Two pins carry the tipping body of a forklift hopper on its base. Each passes, in a line, through:

- a 25 mm body plate with a 31 mm hole;
- a 3 mm gap;
- a fixed tube, 172 mm long, with a 32 mm bore;
- another 3 mm gap;
- a second 25 mm plate with a 31 mm hole.

It goes in from the middle of the hopper, where 420 mm is free between the inner plates, and must be secured at the outer end, in reach of a fitter. The parts around it are welded, so their spacing varies by a few millimetres.

Carrying a full load, a pin bears 17 kN. If the load sticks in the tipped body, it bears up to 90 kN, shared by its two ends. It works outdoors without grease. 2,000 are needed each year.

The stuck load sizes the pin. Each end takes 45 kN, which acts 15.5 mm from the tube's mouth (half a plate and the gap), so the bending is 698 Nm. At 30 mm diameter that is 263 MPa, with 64 MPa of shear, and a jolt would add to it. I choose 42CrMo4, hardened and tempered to 32 HRC, which also resists wear in dry holes. Zinc plating keeps off rust.

The stack measures 228 mm. I put the 5 mm cotter hole 7 mm beyond it, for welding tolerance, and another 10 mm to the tip makes 245 mm under the head. That fits easily in the free space in the middle.

The head is upset from the bar. It is 40 mm across and 6 mm thick, enough to stop at a 31 mm hole. A 3 mm chamfer on the tip helps it find the tube and the second plate.

The model, in CadQuery:

```python
"""Hinge pin."""

import cadquery as cq

FORK_W = 180
FORK_PITCH = 600
POCKET_Y = (FORK_PITCH - FORK_W) / 2
PIN_D = 30
HEAD_RIM = 5
HEAD_H = 6
PIN_CHAMFER = 3
RECEIVER_L = 172
RAIL_T = 25
END_PLAY = 3
COTTER_HOLE, COTTER_GAP, PIN_TIP = 5, 7, 10  # for ISO 1234 5 mm cotters, with room for a weldment's tolerance
RECEIVER_Y = POCKET_Y + RAIL_T + END_PLAY + RECEIVER_L / 2
RAIL_YS = [RECEIVER_Y + side * ((RECEIVER_L + RAIL_T) / 2 + END_PLAY) for side in (-1, 1)]
PIN_GRIP = RAIL_YS[1] - RAIL_YS[0] + RAIL_T


def make_pin(d, length, cotter, head):
    """A headed pin along z, cross drilled for its cotter."""
    shank = cq.Workplane("XY").circle(d / 2).extrude(length).faces(">Z").edges().chamfer(PIN_CHAMFER)
    pin_head = cq.Workplane("XY").circle(head[0] / 2).extrude(-head[1])
    cotter_hole = cq.Workplane("YZ").center(0, cotter).circle(COTTER_HOLE / 2).extrude(d, both=True)
    return shank.union(pin_head).cut(cotter_hole)


d = PIN_D
grip = PIN_GRIP

result = make_pin(d, grip + COTTER_GAP + PIN_TIP, grip + COTTER_GAP, (d + 2 * HEAD_RIM, HEAD_H))
```
